Each of a robot's two sweeping arms swings about a near-vertical post on the frame's top rail.

1. The post stands on a flat seat, 22 mm in diameter. Below the seat, an 8.2 mm hole runs through 37.5 mm of wedges and rail to a second flat face that can be reached from below.
2. The arm has a flanged bronze bush, 12 mm bore and 28.4 mm long overall. Its flange must sit 17 mm above the seat, so that the parts under the arm clear the frame.
3. The arm swings 73 degrees, must not lift off, and must come off for repair.
4. With the arm pressed on its folded stop by the air cylinder, the bush pushes sideways with 1.4 kN, 32.7 mm above the seat.
5. Indoor use; two posts in all.

Sideways load rules this part. At the foot of the journal, 1.4 kN acts 15.7 mm up: 22 N m on an 11.92 mm diameter, or about 130 MPa. 42CrMo4 bar carries that with a good margin, and all the forms are round, so the post is turned in one piece.

At the seat the moment is 1.4 x 32.7 = 46 N m. An 8 mm stud could not take this in bending, so a 22 mm collar spreads it over the seat. The nut must clamp with more than 46/0.0105 = 4.4 kN to keep the collar from tipping, which M8 can do. The stud is 50 mm long: 37.5 mm of stack, then a lock nut.

The collar is 17 mm high and carries the bush's flange. The journal is 28.8 mm long, 0.4 mm more than the bush, so a washer and an M6 screw in the tapped top keep the arm on without pinching it.

The model, in CadQuery:

```python
"""Pivot post."""

import cadquery as cq

PITCH = {3: 0.5, 4: 0.7, 5: 0.8, 6: 1.0, 8: 1.25, 10: 1.5}
LEAD_IN = 0.5
ARM = 25.4
WEDGE_D = 22.0
COLLAR_H = 17.0
STUD_D = 8.0
STUD_L = 50.0
JOURNAL_D = 11.92
POST_THREAD = 12.0
POST_DRILL = 15.0
ARM_BUSH_FLANGE = 3.0
JOURNAL_L = ARM_BUSH_FLANGE + ARM + 0.4


def blind_thread(d, thread, depth):
    """A tapped blind hole, with its tapping drill's depth and point, going down from the origin."""
    core = (d - PITCH[d]) / 2
    return turn([(0, 0), (d / 2, 0), (d / 2, -thread), (core, -thread), (core, -depth), (0, -depth - 0.6 * core)])


def turn(profile):
    """The body that a profile of (radius, z) points sweeps about Z."""
    return cq.Workplane("XZ").polyline(profile).close().revolve(360, (0, 0, 0), (0, 1, 0))


POST_TOP = COLLAR_H + JOURNAL_L
POST_STUD = [(STUD_D / 2 - 1, -STUD_L), (STUD_D / 2, 1 - STUD_L), (STUD_D / 2, 0), (WEDGE_D / 2 - LEAD_IN, 0), (WEDGE_D / 2, LEAD_IN)]
POST_JOURNAL = [(WEDGE_D / 2, COLLAR_H - LEAD_IN), (WEDGE_D / 2 - LEAD_IN, COLLAR_H), (JOURNAL_D / 2, COLLAR_H), (JOURNAL_D / 2, POST_TOP - LEAD_IN), (JOURNAL_D / 2 - LEAD_IN, POST_TOP)]

part = turn([(0, -STUD_L), *POST_STUD, *POST_JOURNAL, (0, POST_TOP)])
part = part.cut(blind_thread(6, POST_THREAD, POST_DRILL).translate((0, 0, POST_TOP)))

result = part
```
